Four control surfaces of a drone each have a servo lying on its side in a foam panel. This part ties the servo to the panel. Datum: centre of the output arm, x along the shaft, y forward.
- Servo: body x −38 to −8, y −10 to 30, 20 high; lugs seat at x −16.5, with M3 holes at y −14 and 34, z ±5. Its lead leaves at y −13, from a grommet at x −36 to −30 that stands out to y −15.
- Foam pocket: x −58.2 to 14, y −21.2 to 41.2, corners R5.
- Rod load at stall: 45 N along y, at x 0 and z −22, the arm's eye (z 22 in the other hand).
- The panel's lead comes in at x −58, y −13, and ends in a socket.
- A servo must be replaceable without opening the panel: plug (14 long), socket (10.5 × 18 × 4) and slack need room beside it, under a lid with two 2.2 mm tapping screws.
- Left- and right-handed places.
- Dry outdoor use; 200 a year.

The stall load stands 16.5 mm off the lugs, so the screws, 48 mm apart, are pulled with 45 × 16.5 / 48 = 15 N a pair. The load also stands 22 mm off the shaft: this twist loads them sideways with 45 × 22 / 48 = 21 N a pair, besides the 45 N itself, which all four share. That is light work for heat-set M3 inserts in printed ASA, and filament printing suits this flat block.

The cradle fills the pocket only behind the lugs: 41.5 × 62 × 20 mm. The rest stays open for the arm and a hex key. The servo drops into a 40.6 mm wide slot.

Beside it lies a bay of 12 × 55 mm for plug, socket and a loop of lead. A 4 mm wall parts bay and servo, and takes the lid's 1.7 mm pilot holes. The panel's lead passes a 9 mm bore with its bare end first, because its socket is 10.5 mm wide.

Slot, bay and pilot holes run through the full height. The block therefore prints flat, with only small round bores to bridge, and turned over it serves the other hand.

The part in build123d (millimetres):

```python
"""Servo cradle."""

from build123d import *

LEAD_IN = 0.6  # chamfer at the mouth of a seat
SERVO_X, SERVO_Y, SERVO_W = (-38, -8), (-10, 30), 20  # 40 x 20 servo, from the arm's hub
LUG_X, LUG_Y = (-16.5, -14), (-14, 34)
GROMMET_X, GROMMET_Y, LEAD_Y, LEAD_WAY = (-36, -30), -15, -13, 9  # the lead leaves the servo's short end; each of its ways passes its plug
LUG_HOLES = [(y, z) for y in LUG_Y for z in (-5, 5)]  # the standard servo's 48 x 10
CRADLE_X, CRADLE_Y, CRADLE_R, POCKET_END = -58, (-21, 41), 5, 14  # the pocket leaves room for a hex key
PLUG_BAY_X, PLUG_BAY_Y = (-54.5, -42.5), (-17, 38)  # in the cradle, beside the servo: holds its plug and the slack of the leads
LID_SCREWS = [(-40.5, y) for y in (-2, 32)]
PAN_HEAD = {2.2: (4.2, 1.8, 1.7), 2.9: (5.5, 2.4, 2.3)}  # tapping screws: head, its height, pilot
INSERT = {3: 4, 4: 6, 5: 7}  # heat-set inserts, length by thread; the hole is 1 wider than the thread
CUT = dict(mode=Mode.SUBTRACT)


def at_x(x):
    """Sketch in (y, z); an extrusion runs toward the right."""
    return Plane.YZ.offset(x)


def at_z(z):
    return Plane.XY.offset(z)


def patch(plane, u, v, radius=0):
    """A rectangle over the spans u and v."""
    with BuildSketch(plane) as sketch:
        with Locations((sum(u) / 2, sum(v) / 2)):
            size = abs(u[1] - u[0]), abs(v[1] - v[0])
            RectangleRounded(*size, radius) if radius else Rectangle(*size)
    return sketch.sketch


def spots(plane, centres, d):
    with BuildSketch(plane) as sketch:
        with Locations(*centres):
            Circle(d / 2)
    return sketch.sketch


def lead_ins(plane, centres, d):
    """Chamfers at the mouths of bores that lie behind the plane."""
    with BuildPart() as cones:
        with Locations(*[plane.location * Pos(*at, -LEAD_IN) for at in centres]):
            Cone(d / 2 - LEAD_IN, d / 2 + LEAD_IN, 2 * LEAD_IN)
    return cones.part


def insert_seats(plane, centres, d):
    """Room for heat-set inserts and the screws' tips, behind the plane."""
    with BuildPart() as room:
        extrude(spots(plane, centres, d + 1), -INSERT[d])
        extrude(spots(plane, centres, d + 0.4), -INSERT[d] - 3)
        add(lead_ins(plane, centres, d + 0.4))
    return room.part


with BuildPart() as cradle:
    extrude(patch(at_z(-SERVO_W / 2), (CRADLE_X, POCKET_END), CRADLE_Y, CRADLE_R), SERVO_W)
    split(bisect_by=at_x(LUG_X[0]), keep=Keep.BOTTOM)
    extrude(patch(at_z(-SERVO_W / 2), (SERVO_X[0] - 0.5, 0), (SERVO_Y[0] - 0.3, SERVO_Y[1] + 0.3)), SERVO_W, **CUT)
    add(insert_seats(at_x(LUG_X[0]), LUG_HOLES, 3), **CUT)
    extrude(patch(at_z(-SERVO_W / 2), (sum(PLUG_BAY_X) / 2, GROMMET_X[1] + 2), (GROMMET_Y - 2, LEAD_Y + LEAD_WAY / 2)), SERVO_W, **CUT)
    extrude(patch(at_z(-SERVO_W / 2), PLUG_BAY_X, PLUG_BAY_Y, 3), SERVO_W, **CUT)
    extrude(spots(at_x(CRADLE_X), [(LEAD_Y, 0)], LEAD_WAY), sum(PLUG_BAY_X) / 2 - CRADLE_X, **CUT)
    extrude(spots(at_z(-SERVO_W / 2), LID_SCREWS, PAN_HEAD[2.2][2]), SERVO_W, **CUT)

result = cradle.part
```
